In a servo's gearbox this shaft carries one wheel and drives the next, at up to 9,230 rpm and 0.032 N m, greased. Heights start at the lower bush's rim; the upper rim is at 4.5 mm. Both bushes have 2 mm bores, 1.7 mm long with a 0.15 mm chamfer at the rim, and their axes can lie 0.045 mm apart. Play here hardly affects the output. The carried wheel has a 2.2 mm bore and fills 0 to 1.1 mm. The driven one has 31 teeth of module 0.3, shifted in by 0.45 module, at 6.0 mm centres and between 3.3 and 4.3 mm; the step is 31:9, with 0.04 mm backlash. Between 1.5 and 3.1 mm a third wheel passes 2.0 mm from the axis. A motor lies 2.2 mm below the datum. Yearly need: 1,200.

Out-of-line bushes decide the journals. At 1.97 mm they have 0.03 mm of play, and the shaft can tilt to take 0.03 x (1 + 4.8 / 1.45) = 0.13 mm of offset, well over the 0.045 expected. They reach 1.9 mm past each shoulder, which fills the bush and stays clear of the motor.

The nine teeth are shifted out by 0.45 module against undercut. Their tips are turned down by 0.1 module, so the land isn't left knife-thin. That makes 3.51 mm outside, and the passing wheel clears it by 0.26 mm. So the teeth can simply run from the carried wheel to the upper end, and the hob cuts them in one pass without a neck.

Below them is a 2.21 mm seat, 0.01 over the wheel's bore, just under the tooth roots so that the hob doesn't touch it. The wheel is pressed on soft and welded. The 16MnCr5 is then case-hardened and the journals are ground last, which removes their distortion but not the teeth's. The shaft has 0.1 mm of end float.

The part in build123d (millimetres):

```python
"""First pinion."""

import math
from build123d import *

LEAD_IN = 0.3
DECK = 17.4
ROOF = 21.3
CEILING = 22.5
SHAFT_END = 0.15
MESHES = [(0.3, 10, 26), (0.3, 9, 31), (0.3, 9, 33), (0.4, 10, 25), (0.5, 10, 29)]  # module, pinion, wheel
BACKLASH = [0.04, 0.04, 0.02, 0.018, 0.01]  # the last two pinions are picked by their span to give this in each case, for 0.5 degrees at most at the servo's output
PRESSURE_ANGLE, SHIFT, TOPPING = 20, 0.45, 0.1  # in modules: pinions are shifted out and wheels in, and the pinions' tips are turned down
WHEEL_Z = {1: 17.8, 2: 21, 3: 19.2, 4: 16.5}
WHEEL_W = {1: 1, 2: 1, 3: 1.6, 4: 2.5}
SEAT_D, SEAT_FIT = {1: 2.2, 2: 2.2, 3: 3.2, 4: 4}, 0.01  # where the wheel is pressed on and welded
JOURNAL_D = {1: 2, 2: 2, 3: 2, 4: 2.5}
JOURNAL_PLAY = {1: 0.03, 2: 0.02, 3: 0.013, 4: 0.013}  # off the journal, in a bush that is reamed to size after pressing
NECK_D = {2: 3, 3: 2.8, 4: 3.2}  # where a neighbour's wheel passes
GEAR_FLOAT = 0.1
GEAR_EDGE = 0.1
BUSH_L = {2: 1.4, 2.5: 2.5}  # by the bore
BUSH_RIM_T = 0.3
WELL_LOW, WELL_HIGH = 10.2, 16
MOTOR_SHAFT, MOTOR_FLAT, PINION_PLAY = 1.5, 0.15, 0.02  # the pinion is bonded on a flatted shaft
MOTOR_PINION_L = 2.2


def polar(centre, radius, angle):
    return centre[0] + radius * math.cos(math.radians(angle)), centre[1] + radius * math.sin(math.radians(angle))


BUSH_FLOOR = {1: DECK, 2: DECK, 3: WELL_HIGH, 4: WELL_LOW}  # the faces that each compound's bushes are pressed into
BUSH_ROOF = {1: CEILING, 2: CEILING, 3: CEILING, 4: ROOF}


def turned(points):
    """A half section of (radius, z) points, to revolve about z."""
    with BuildSketch(Plane.XZ) as sketch:
        Polygon(*points, align=None)
    return sketch.sketch


def tip_radius(module, teeth, shift):
    return module * (teeth / 2 + 1 + shift - TOPPING * (shift > 0))


def tooth_gaps(module, teeth, shift, backlash):
    """The involute spaces between the teeth, with round roots and half of the mesh's backlash; one tooth points along +x."""
    angle, pitch = math.radians(PRESSURE_ANGLE), module * teeth / 2
    base, root, outer = pitch * math.cos(angle), pitch - module * (1.25 - shift), tip_radius(module, teeth, shift) + module / 20
    tooth = (module * (math.pi / 2 + 2 * shift * math.tan(angle)) - backlash / 2) / (2 * pitch) + math.tan(angle) - angle

    def flank(radius, side):
        roll = math.acos(min(base / radius, 1))
        return polar((0, 0), radius, side * math.degrees(math.pi / teeth - tooth + math.tan(roll) - roll))

    radii = [base + (outer - base) * (k / 5) ** 1.5 for k in range(6)]
    with BuildSketch() as gap:
        with BuildLine():
            ThreePointArc(flank(base, -1), (root, 0), flank(base, 1))
            for side in (-1, 1):
                Spline(*[flank(r, side) for r in radii])
            ThreePointArc(flank(outer, -1), (outer, 0), flank(outer, 1))
        make_face()
    with BuildSketch() as gaps:
        with PolarLocations(0, teeth, start_angle=180 / teeth):
            add(gap.sketch)
    return gaps.sketch


def pinion_profile(n):
    """The outside of pinion n from its lower end up; z = 0 is the lower bush's rim, on which pinion 1 stands by its wheel's face. 0 is the motor's."""
    tip, e = tip_radius(*MESHES[n][:2], SHIFT), GEAR_EDGE
    if n == 0:
        return [(tip - e, 0), (tip, e), (tip, MOTOR_PINION_L - e), (tip - e, MOTOR_PINION_L)]
    foot = BUSH_FLOOR[n] + BUSH_RIM_T
    top, under = BUSH_ROOF[n] - BUSH_RIM_T - GEAR_FLOAT - foot, WHEEL_Z[n] - foot
    over, seat, neck = under + WHEEL_W[n], (SEAT_D[n] + SEAT_FIT) / 2, NECK_D.get(n, 0) / 2
    if n == 1:
        middle = [(seat, 2 * e), (seat, over), (tip, over), (tip, top - e), (tip - e, top)]
    elif n == 2:
        teeth = WHEEL_Z[3] - 2 * GEAR_FLOAT - foot
        middle = [(neck, 0), (neck, teeth), (tip, teeth), (tip, under), (seat, under), (seat, top - 2 * e)]
    else:
        middle = [(tip - e, 0), (tip, e), (tip, under), (seat, under), (seat, over - e), (seat - e, over), (neck, over), (neck, top)]
    r, reach = (JOURNAL_D[n] - JOURNAL_PLAY[n]) / 2, BUSH_RIM_T + BUSH_L[JOURNAL_D[n]] + LEAD_IN - GEAR_FLOAT
    return [(r - SHAFT_END, -reach), (r, LEAD_IN - reach), (r, 0), *middle, (r, top), (r, top + reach - LEAD_IN), (r - SHAFT_END, top + reach)]


def flatted_shaft(play=0.0):
    """The section of the motor shaft's end."""
    with BuildSketch() as sketch:
        Circle((MOTOR_SHAFT + play) / 2)
        with Locations((MOTOR_SHAFT - MOTOR_FLAT + play / 2, 0)):
            Rectangle(MOTOR_SHAFT, MOTOR_SHAFT, mode=Mode.SUBTRACT)
    return sketch.sketch


n = 1

profile = pinion_profile(n)
start, end = profile[0][1], profile[-1][1]
with BuildPart() as gear:
    revolve(turned([(0, start), *profile, (0, end)]), Axis.Z)
    extrude(tooth_gaps(*MESHES[n][:2], SHIFT, BACKLASH[n]), end, dir=(0, 0, 1), mode=Mode.SUBTRACT)
    if n == 0:
        extrude(flatted_shaft(PINION_PLAY), end, dir=(0, 0, 1), mode=Mode.SUBTRACT)

result = gear.part
```
